Four cable sockets for a robot's wrist motors sit side by side under a cover on its elbow, and this part holds them so that a fitter can unplug them by hand. Each socket has an M16 body, a 19 mm flange and an 18 mm panel nut, and its plug has a 19 mm coupling ring. Two pillars with M5 threads stand at 26 mm from the forearm's roll axis, ±36 mm across; at this height the cover and a motor beside the plugs leave room from −20 to +42 mm and ±44 mm across, with corners of radius 38 at the −20 end, and 300 are needed a year.

Four sockets must fit a small space and still leave room for fingers. They stand in a square of 29 mm pitch, which leaves 10 mm between the 19 mm coupling rings. The square is centred 11 mm from the roll axis.

The plate runs from −16 to +38 mm. It is 85 mm wide at the pillars and narrows to 44 mm at the far end, where the cover's corners close in; those two corners are also rounded to 12 mm.

Steel of 2 mm is stiff enough for the push of a plug, and thin enough for the panel nuts. The hardest push comes on the two sockets at the narrow end, which hang 29.5 mm out from the line of the pillars: a firm 50 N there bends the plate with 1475 N mm. Even if a strip 17 mm wide at one pillar took all of it, the stress would be 1475 / (17 × 2² / 6) = 130 MPa, against a yield of 235, and the plate would give a few tenths of a millimetre. Socket holes are 16.2 mm and pillar holes 5.5 mm. All of it is one laser cut in S235, tumbled to blunt the edges that the fitter's fingers meet, then zinc-plated.

The part in build123d (millimetres):

```python
"""Plug plate."""

from build123d import *

CLEARANCE = {3: 3.4, 4: 4.5, 5: 5.5, 6: 6.6, 8: 9, 10: 11, 12: 13.5, 16: 18}
PLUG_PLATE_Y = (-16, 38)
PLUG_PLATE_H = (44, 85)
PLUG_PLATE_T = 2
PLUG_PILLAR_AT = (26, 36)
WRIST_SOCKET_Y, WRIST_SOCKET_PITCH = 11, 29
COUPLING_M = 16


def corners_of(w, h):
    return [(a * w / 2, b * h / 2) for a, b in ((1, 1), (-1, 1), (-1, -1), (1, -1))]


PLUG_PILLARS = [(PLUG_PILLAR_AT[0], way * PLUG_PILLAR_AT[1]) for way in (1, -1)]
WRIST_SOCKETS = [(WRIST_SOCKET_Y + y, -z) for y, z in corners_of(WRIST_SOCKET_PITCH, WRIST_SOCKET_PITCH)]

(tail, foot), (narrow, wide) = PLUG_PLATE_Y, (h / 2 for h in PLUG_PLATE_H)
with BuildPart() as plate:
    with BuildSketch() as outline:
        Polygon((tail, -narrow), (PLUG_PILLAR_AT[0], -wide), (foot, -wide), (foot, wide), (PLUG_PILLAR_AT[0], wide), (tail, narrow), align=None)
        fillet(outline.vertices().group_by(Axis.X)[0], 12)
        fillet(outline.vertices().group_by(Axis.X)[-1], 4)
        for d, at in ((COUPLING_M + 0.2, WRIST_SOCKETS), (CLEARANCE[5], PLUG_PILLARS)):
            with Locations(*at):
                Circle(d / 2, mode=Mode.SUBTRACT)
    extrude(amount=PLUG_PLATE_T)

result = plate.part
```
